- Keep the aluminium rack of an air piston from rubbing on the aluminium cylinder.
- Cylinder: 83 mm bore, hard anodised and greased.
- Rack: its back has a round-ended pocket, 24 mm along the bore and 12 mm across. The flat floor lies 37.5 mm from the bore axis; the pocket is about 1.5 mm deep.
- The pad is laid in the pocket before the piston slides into the cylinder.
- Load: at 8 bar the piston pushes with 4.3 kN. Tooth pressure and the rack's offset can press the pad outward with (1.58 kN × 70 mm + 4.3 kN × 16 mm) / 58 mm = 3.1 kN.
- Motion: 25.1 mm strokes, 100,000 cycles.
- One pad for each of two pistons, so 6,000 a year.

The pad slides 100,000 × 2 × 25.1 mm = 5 km under load, against a hard, greased bore. Acetal suits that, and at 6,000 a year a small injection mould pays.

The outer face is curved to a 41.4 mm radius, 0.1 mm less than the bore's, so nearly the whole face bears. Pressure is then 3.1 kN / 245 mm² = 13 MPa, well within what acetal carries. A flat face would bear only on its two long edges.

The pad is 3.9 mm thick in the middle and stands about 2.4 mm out of the pocket, which keeps the rack off the bore. It has 0.1 mm of play at each side in the pocket and needs no fastening, since the bore shuts it in.

It is moulded on its flat back, with 1° of draft. Both round ends are cut off flat by 0.5 mm, so that the remains of the gate can't touch the pocket's wall.

CAD program (build123d, mm):

```python
"""Guide pad: z = 0 is its back, on the pocket's floor; the bore's axis runs along x at z = GUIDE_Y."""

from build123d import *

GATE_SINK = 0.5  # room for a gate's vestige
BORE = 83
GUIDE_Y = -37.5
GUIDE_L = 24
GUIDE_W = 12

with BuildPart() as pad:
    with BuildSketch():
        SlotOverall(GUIDE_L - 0.2, GUIDE_W - 0.2)
        Rectangle(GUIDE_L - 0.2 - 2 * GATE_SINK, GUIDE_W, mode=Mode.INTERSECT)  # flat ends keep the gate off the pocket's wall
    extrude(amount=5, taper=1)
    with Locations((0, 0, GUIDE_Y)):
        Cylinder(BORE / 2 - 0.1, 2 * GUIDE_L, rotation=(0, 90, 0), mode=Mode.INTERSECT)

result = pad.part
```
